A clamp's spindle is tightened by a cross bar through its head. Design that bar.

- Head: 14.5 mm in diameter, with a 7.8 mm hole straight through its axis.
- The bar slides from side to side with a light push, and must never come out.
- Full tightening takes 14 N m. The hand should give no more than 200 N with the bar slid right out.
- Pushed to the middle, the bar must spin past a post whose nearest point is 50.7 mm from the spindle's axis.
- It is used in gloves, in a dry shop with spatter.
- 3,000 a year.

Two limits set the length. Centred, the bar may reach barely 50 mm from the axis. Slid out, the hand needs a lever of 14 / 200 = 70 mm. At 95 mm long it meets both: it may sit 3 mm off the middle and still pass the post, and slid out, the middle of the grip stands 73 mm from the axis and takes 192 N. A 100 mm bar would take only 180 N, but its end corners would sweep 50.1 mm from the axis. That leaves 0.6 mm to the post, and a gloved hand can't centre a sliding bar that closely.

The bar is 7.5 mm thick, which leaves 0.3 mm in the hole for sliding. At the head's face it bends with 192 × 65.5 mm = 12.6 N m, about 305 MPa. Mild steel with a yield of 235 MPa would bend, so I use 42CrMo4 bar, tempered as sold.

It is sawn to length, passed through the hole plain, and upset at both ends afterwards. Each end swells to 9.5 mm over a length of 10 mm. That cannot pass the 7.8 mm hole, and it needs no separate knobs or threads. The swelling is kept small because the steel is already hard.

The part in FreeCAD (millimetres):

```python
"""Tommy bar."""

import FreeCAD as App
import Part
from FreeCAD import Vector

BAR_D, BAR_L, BULB_D, BULB_L = 7.5, 95, 9.5, 10  # the ends are upset after fitting

end, r = BAR_L / 2, BAR_D / 2

ends = Part.makePolygon([
    Vector(-end, r, 0),
    Vector(-end, 0, 0),
    Vector(end, 0, 0),
    Vector(end, r, 0),
])
right_bulb = Part.Arc(
    Vector(end, r, 0),
    Vector(end - BULB_L / 2, BULB_D / 2, 0),
    Vector(end - BULB_L, r, 0),
).toShape()
shank = Part.LineSegment(
    Vector(end - BULB_L, r, 0), Vector(-end + BULB_L, r, 0)
).toShape()
left_bulb = Part.Arc(
    Vector(-end + BULB_L, r, 0),
    Vector(-end + BULB_L / 2, BULB_D / 2, 0),
    Vector(-end, r, 0),
).toShape()

profile = Part.Face(Part.Wire(ends.Edges + [right_bulb, shank, left_bulb]))
bar = profile.revolve(Vector(0, 0, 0), Vector(1, 0, 0), 360)

result = bar
Part.show(result)
```
